Three pillars tie a vacuum platen's base to the crosshead that lifts it, and keep the two faces 235 mm apart. They stand on a 94 mm circle, 120° apart, inside an earthed can of the same length and 107 mm inside diameter, which is held between the same faces; the base above has M6 threads 10 mm deep, and the crosshead below, 20 mm thick, can be reached only from its underside. If the platen jams, the air cylinder pulls with 2.7 kN or pushes with 3.0 kN on all three together; they travel in air beside water unions that may drip, and 120 are needed a year.

Each pillar is a piece of drawn 304 bar, 12 mm thick, turned only at its ends. It can't rust if a water union drips. At that diameter it clears the can's wall by 0.5 mm (53.5 - 47 - 6).

The upper end is an M6 stud 9 mm long, which screws into the base until the shoulder seats. The foot has an M6 thread 13 mm deep, for a screw that comes up through the crosshead. Shoulder and foot are 235 mm apart, like the ends of the can.

The weakest section is the relief behind the stud's thread, 4.5 mm in diameter. A third of the cylinder's pull gives 907 N / 15.9 mm² = 57 MPa there, far below what 304 yields at. Pushing is harmless: a 12 mm rod of this length buckles at about 35 kN, against 1 kN.

CAD program (build123d, mm):

```python
"""Platen pillar."""

from math import copysign
from build123d import *

CUT = Mode.SUBTRACT
WAY = {"+x": (1, 0, 0), "-x": (-1, 0, 0), "+y": (0, 1, 0), "-y": (0, -1, 0), "+z": (0, 0, 1), "-z": (0, 0, -1)}


def point(along, spot, level):
    u, v = spot
    return {"x": (level, u, v), "y": (u, level, v), "z": (u, v, level)}[along[-1]]


def extent(pair):
    return pair[1] - pair[0]


PITCH = {3: 0.5, 4: 0.7, 5: 0.8, 6: 1, 8: 1.25, 10: 1.5, 12: 1.75, 16: 2, 20: 2.5}
PLATEN_BASE_Z = (100, 115)
PILLAR_D = 12
CROSSHEAD_Z = (-155, -135)


def span(size):
    return sorted(size) if isinstance(size, (tuple, list)) else (-size, size)


def across(along, reach):
    return Plane(point(along, (0, 0), span(reach)[0]), WAY["+y" if along == "x" else "+x"], WAY["-y" if along == "y" else "+" + along])


def pull(sketch, along, reach, mode):
    extrude(sketch, extent(span(reach)), dir=WAY["+" + along], mode=mode)


def rods(along, spots, d, reach, mode=Mode.ADD):
    with BuildSketch(across(along, reach)) as outline:
        with Locations(*spots):
            Circle(d / 2)
    pull(outline.sketch, along, reach, mode)


def disc(d, z, mode=Mode.ADD):
    rods("z", [(0, 0)], d, z, mode)


def bore(d, z):
    disc(d, z, CUT)


def turned(profile, frame=Location(), mode=Mode.ADD):
    """A profile of (radius, z), revolved about the frame's z."""
    with BuildSketch(Plane(frame * Plane.XZ.location)) as outline:
        Polygon(*profile, align=None)
    revolve(outline.sketch.faces(), frame.z_axis, mode=mode)


def stud_profile(d, root, tip):
    """A threaded stud from its shoulder to its tip, with a relief and a lead-in."""
    step, neck = copysign(PITCH[d], tip - root), d / 2 - 0.75 * PITCH[d]
    return [(neck, root), (neck, root + 2 * step), (d / 2, root + 2 * step), (d / 2, tip - 0.75 * step), (neck, tip), (0, tip)]


def stay(d, length, stud, tapped):
    """A rod that hangs from z = 0 by a threaded stud and is tapped at its foot."""
    turned([(0, -length), (d / 2 - 0.5, -length), (d / 2, 1 - length), (d / 2, 0), *stud_profile(stud, 0, 1.5 * stud)])
    bore(tapped, (-length, 2.2 * tapped - length))


with BuildPart() as pillar:
    stay(PILLAR_D, PLATEN_BASE_Z[0] - CROSSHEAD_Z[1], 6, 6)

result = pillar.part
```
